Where a motor's 7 mm power cable leaves its outlet, this part seals the jacket to IP67 and grips it, in a place splashed with oil. It lies between the end of a threaded neck, 11 mm outside with a 7.7 mm mouth, and the end wall of a nut; with the nut tight, the chamber there is 10.25 mm across and 3.4 mm long, and the cable leaves through an 8.7 mm hole in the 1.4 mm wall. The cable bends just outside, and 100,000 motors a year take one each.

Rubber keeps its volume, so a bush that is longer than its chamber has to press inward and outward when the nut closes. The main body is 4.3 mm long when free and is squeezed to 3.4 mm, about a fifth. That pushes it onto the jacket and against the chamber's wall.

Its bore is 7 mm, the cable's own size, so it slides along the cable during assembly. The outside is 10.05 mm, which leaves 0.1 mm all round to enter the nut.

A thinner nose, 8.62 mm across and 0.95 mm long when free, reaches into the hole of the nut's end wall. It centres the cable there and keeps the jacket off the hard plastic edge where the cable bends.

NBR stands the oil. The stepped ring is compression moulded, with the mould parted at the shoulder.

The model, in build123d:

```python
"""Gland bush. Drawn free: the nut squeezes it onto the cable."""

import math
from build123d import *

GLAND_THREAD = 11
GLAND_PITCH = 0.75
GLAND_L = 7
NUT_GAP = 0.2
NUT_L = 11.6
NUT_HOLE = 8.7
NUT_WALL = 1.4
BUSH_SQUEEZE = 0.9  # a fifth of its length
BUSH_D, BUSH_L = GLAND_THREAD - GLAND_PITCH, NUT_GAP + NUT_L - NUT_WALL - GLAND_L
POWER_CABLE_D = 7


def rounded_corner(before, corner, after):
    """Start, middle and end of the arc that rounds a corner (x, y, radius); a sharp corner (x, y) gives itself."""
    at = Vector(*corner[:2])
    if len(corner) == 2:
        return [at]
    a, b = ((Vector(*p[:2]) - at).normalized() for p in (before, after))
    half, radius = math.acos(a.dot(b)) / 2, corner[2]
    return [at + a * radius / math.tan(half), at + (a + b).normalized() * (radius / math.sin(half) - radius), at + b * radius / math.tan(half)]


def outline(points, plane=Plane.XY):
    """A face through (x, y) or (x, y, corner radius)."""
    if sum(a[0] * b[1] - a[1] * b[0] for a, b in zip(points, [*points[1:], points[0]])) < 0:
        points = points[::-1]
    corners = [rounded_corner(points[k - 2], points[k - 1], p) for k, p in enumerate(points)]
    with BuildSketch(plane) as face:
        with BuildLine():
            for k, corner in enumerate(corners):
                Line(corners[k - 1][-1], corner[0])
                if len(corner) == 3:
                    ThreePointArc(*corner)
        make_face()
    return face.sketch


def half_section(*points):
    """A face through (radius, z), to revolve about Z."""
    return outline(points, Plane.XZ)


bore, nose, start, shoulder = POWER_CABLE_D / 2, NUT_HOLE / 2 - 0.04, -BUSH_SQUEEZE / 2, BUSH_L + BUSH_SQUEEZE / 2
with BuildPart() as bush:
    revolve(half_section((bore, start), (BUSH_D / 2 - 0.1, start), (BUSH_D / 2 - 0.1, shoulder), (nose, shoulder), (nose, BUSH_L + NUT_WALL), (bore, BUSH_L + NUT_WALL)), Axis.Z)

result = bush.part
```
